A robot sweeper's drive motor and worm gear need a housing in which its wheel turret also swivels. The datum is the swivel's axis at the base's underside, with z up and the motor along +x, in mm. Three base bosses, 5.5 across, end at z 19 on a 28.2 radius at 80°, 200° and 320°. The base's round wall about the turret, 45.4 across outside, ends there too, and the housing closes it. The turret's journal tapers from 6.2 at z 18.5 to 6.0 at z 28.5, where it has a 0.3 chamfer, and its thrust washer bears upward at z 19 with 2 N. The worm wheel is 16 across from z 26.5 and hollow below, 11 wide up to z 29.1. The motor's axis is at y 10.05, z 28.5; its can starts at x 9 and is 25.1 long, 20.4 wide and 15.4 high, with a 6.15 nose; at its rear a 6.15 boss stands out by 2.1 and two tags by 3.3, 7.6 to each side of the axis. A lid meets the housing at z 28.5 and is screwed down at z 36.5. The wheels pull with 0.8 N at z −6. Everything runs in grease, and 200,000 are needed yearly.

The housing has to hold the swivel and the motor in line, so I mould both seats in one piece of ABS. It is an open tray with a 1.5 mm floor at z 19, parted from the lid at the motor's axis. The motor then drops into half seats: a bulkhead that locates its nose, and two saddles under the can.

The sleeve for the turret rises to z 28.8, up into the hollow of the worm wheel. Between the lead-ins this gives 8.9 mm of bearing length without adding height. The 0.8 N pull acts 25.3 mm below the lower end of that length, so the foot, which is loaded most, sees about 0.8 × (25.3 + 8.9) / 8.9 = 3.1 N, which is light for a greased plain bearing. The bore tapers from 6.4 to 6.2 mm at the journal's own draft, so the play stays at 0.2 mm all along.

Three ears carry sockets that sit over the base's bosses and centre the unit. Three tall bosses take the lid's screws.

The model, in FreeCAD:

```python
"""Gearbox."""

import math
import FreeCAD as App
import Part
from FreeCAD import Vector

WALL = 1.5
RIB_DRAFT = 0.6
PILOT_D, CLEAR_D, BOSS_D = 2.1, 2.9, 5.5
EAR_D, SPIGOT_D, SPIGOT_H = 8.2, 5.8, 1.2
LEAD_IN = 0.3
JOURNAL_D = 6
JOURNAL_PLAY = 0.2
WEB_T = 1.4
WORM_MODULE = 0.5
WORM_PITCH_D = 5
WORM_TEETH = 30
WORM_WHEEL_W = 4
WORM_Y = (WORM_PITCH_D + WORM_MODULE * WORM_TEETH) / 2 + 0.05
CAN_D, CAN_FLATS, CAN_L = 20.4, 15.4, 25.1
NOSE_D = 6.15
NOSE_L = 1.6
GEARBOX_Z, MOTOR_Z, LID_Z = 19, 28.5, 36.5
MOTOR_X, SADDLES = 9, (14, 29)
WORM_WHEEL_Z0 = MOTOR_Z + WORM_WHEEL_W / 2 - WEB_T
SLEEVE_Z = WORM_WHEEL_Z0 - 0.3
GEARBOX_OUTLINE = [(-15.5, -15.5), (10, -15.5), (35.8, -10), (35.8, 22.2), (-15.5, 22.2)]
GEARBOX_DISC_R, GEARBOX_EAR_R, GEARBOX_EAR_ANGLE = 24, 28.2, 80
LID_SCREWS = [(-9.5, -9.5), (-9.5, 16), (21.5, -6)]


def slope(angle):
    return math.tan(math.radians(angle))


def polar(radius, angle):
    return (radius * math.cos(math.radians(angle)), radius * math.sin(math.radians(angle)))


GEARBOX_EARS = [polar(GEARBOX_EAR_R, GEARBOX_EAR_ANGLE + 120 * k) for k in range(3)]


def drafted(outline, z0, z1, angle, inset=0.0):
    """Lofts an outline from z0 to z1, narrowing toward z1."""
    narrowing = abs(z1 - z0) * slope(angle)
    return Part.makeLoft([outline(z0, inset), outline(z1, inset + narrowing)], True, True)


def block(length, width, x, y, z0, z1, angle):
    """A drafted rectangle, length by width at z0, centred on x, y."""
    def outline(z, inset):
        dx, dy = length / 2 - inset, width / 2 - inset
        return Part.makePolygon([
            Vector(x - dx, y - dy, z),
            Vector(x + dx, y - dy, z),
            Vector(x + dx, y + dy, z),
            Vector(x - dx, y + dy, z),
            Vector(x - dx, y - dy, z),
        ])
    return drafted(outline, z0, z1, angle)


def post(d, z0, z1, angle=RIB_DRAFT, at=(0, 0)):
    """A drafted round post from its root at z0 to its tip at z1, d across at the tip."""
    root = d / 2 + abs(z1 - z0) * slope(angle)
    low, high = (root, d / 2) if z1 > z0 else (d / 2, root)
    return Part.makeCone(low, high, abs(z1 - z0), Vector(at[0], at[1], min(z0, z1)))


def rod(d, z0, z1, at=(0, 0)):
    return Part.makeCylinder(d / 2, abs(z1 - z0), Vector(at[0], at[1], min(z0, z1)))


def pilot(body, z0, z1, at):
    """A drafted pilot hole for a tapping screw, with its mouth at z1."""
    hole = post(PILOT_D + 0.05 - 2 * abs(z1 - z0) * slope(RIB_DRAFT), z1, z0, RIB_DRAFT, at)
    mouth = post(PILOT_D - 0.1, z1, z1 - math.copysign(LEAD_IN + 0.1, z1 - z0), 45, at)
    return body.cut(hole).cut(mouth)


def boss(body, z0, z1, at):
    """A screw boss, cored down to the wall that it stands on."""
    return pilot(body.fuse(post(BOSS_D, z0, z1, at=at)), z0, z1, at)


def ear(body, z, at):
    """A screw hole through a plate whose underside is at z, with a spigot that sits over the boss."""
    body = body.fuse(rod(EAR_D - 0.2, z - SPIGOT_H, z, at))
    body = body.cut(post(SPIGOT_D, z - SPIGOT_H, z, 5, at))
    return body.cut(rod(CLEAR_D, z, z + WALL, at))


def can(play, length):
    """The motor's can, from its front face at MOTOR_X."""
    radius, flats = CAN_D / 2 + play, CAN_FLATS + 2 * play
    barrel = Part.makeCylinder(radius, length, Vector(MOTOR_X, WORM_Y, MOTOR_Z), Vector(1, 0, 0))
    between_flats = Part.makeBox(length + 2, 2 * CAN_D, flats,
                                 Vector(MOTOR_X - 1, WORM_Y - CAN_D, MOTOR_Z - flats / 2))
    return barrel.common(between_flats)


def gearbox_outline(z, inset=0.0):
    points = [Vector(x, y, z) for x, y in GEARBOX_OUTLINE]
    arcs = []
    for i, corner in enumerate(points):
        before = corner - points[i - 1]
        after = points[(i + 1) % len(points)] - corner
        n0 = Vector(before.y, -before.x, 0).normalize()
        n1 = Vector(after.y, -after.x, 0).normalize()
        radius = 6 if corner.x < MOTOR_X + 5 else 2
        centre = corner - (n0 + n1) * (radius / (1 + n0.dot(n1)))
        middle = (n0 + n1).normalize()
        r = radius - inset
        arcs.append((centre + n0 * r, centre + middle * r, centre + n1 * r))
    edges = []
    for i, (start, middle, end) in enumerate(arcs):
        edges.append(Part.Arc(start, middle, end).toShape())
        edges.append(Part.LineSegment(end, arcs[(i + 1) % len(arcs)][0]).toShape())
    return Part.Wire(edges)


def ear_plate(angle):
    """A round-ended tongue that reaches from the disc to an ear."""
    r = EAR_D / 2
    x0, x1 = GEARBOX_EAR_R - 8, GEARBOX_EAR_R
    a, b = Vector(x0, -r, GEARBOX_Z), Vector(x1, -r, GEARBOX_Z)
    c, d = Vector(x1, r, GEARBOX_Z), Vector(x0, r, GEARBOX_Z)
    outline = Part.Wire([
        Part.LineSegment(a, b).toShape(),
        Part.Arc(b, Vector(x1 + r, 0, GEARBOX_Z), c).toShape(),
        Part.LineSegment(c, d).toShape(),
        Part.LineSegment(d, a).toShape(),
    ])
    tongue = Part.Face(outline).extrude(Vector(0, 0, WALL))
    return tongue.rotated(Vector(0, 0, 0), Vector(0, 0, 1), angle)


def motor_seats(body, z):
    """Bulkhead and saddles from the floor at z to the motor's axis, the room for the motor, and a notch in the end wall for its rear boss and tags."""
    side = GEARBOX_OUTLINE[-1][1] - WALL / 2
    for x, y0 in ((MOTOR_X - 0.8, WORM_Y - 5.2), *[(x, WORM_Y - CAN_D / 2 - WALL) for x in SADDLES]):
        body = body.fuse(block(1.4, side - y0, x, (y0 + side) / 2, z, MOTOR_Z, RIB_DRAFT))
    body = body.cut(can(0.05, CAN_L + 0.1))
    nose = Part.makeCylinder((NOSE_D + 0.1) / 2, NOSE_L + 1.2,
                             Vector(MOTOR_X - NOSE_L - 0.2, WORM_Y, MOTOR_Z), Vector(1, 0, 0))
    body = body.cut(nose)
    notch = block(6, CAN_D - 1.6, MOTOR_X + CAN_L + 1, WORM_Y,
                  MOTOR_Z, MOTOR_Z + math.copysign(4.6, z - MOTOR_Z), 5)
    return body.cut(notch)


floor = GEARBOX_Z + WALL
gearbox = Part.makeCylinder(GEARBOX_DISC_R, WALL, Vector(0, 0, GEARBOX_Z))
gearbox = gearbox.fuse(Part.Face(gearbox_outline(GEARBOX_Z)).extrude(Vector(0, 0, WALL)))
for k in range(3):
    gearbox = gearbox.fuse(ear_plate(GEARBOX_EAR_ANGLE + 120 * k))
gearbox = gearbox.removeSplitter()
walls = drafted(gearbox_outline, floor, MOTOR_Z, RIB_DRAFT)
walls = walls.cut(drafted(gearbox_outline, MOTOR_Z, floor, RIB_DRAFT, WALL - 0.1))
gearbox = gearbox.fuse(walls).removeSplitter()
gearbox = motor_seats(gearbox, floor)
# Sleeve in which the turret swivels
gearbox = gearbox.fuse(post(JOURNAL_D + 3, floor, SLEEVE_Z))
gearbox = gearbox.cut(post(JOURNAL_D + JOURNAL_PLAY, GEARBOX_Z, SLEEVE_Z))
gearbox = gearbox.cut(post(JOURNAL_D + 0.3, GEARBOX_Z, GEARBOX_Z + LEAD_IN, 45))
for at in GEARBOX_EARS:
    gearbox = ear(gearbox, GEARBOX_Z, at)
for at in LID_SCREWS:
    gearbox = boss(gearbox, floor, LID_Z, at)

result = gearbox.removeSplitter()
Part.show(result)
```
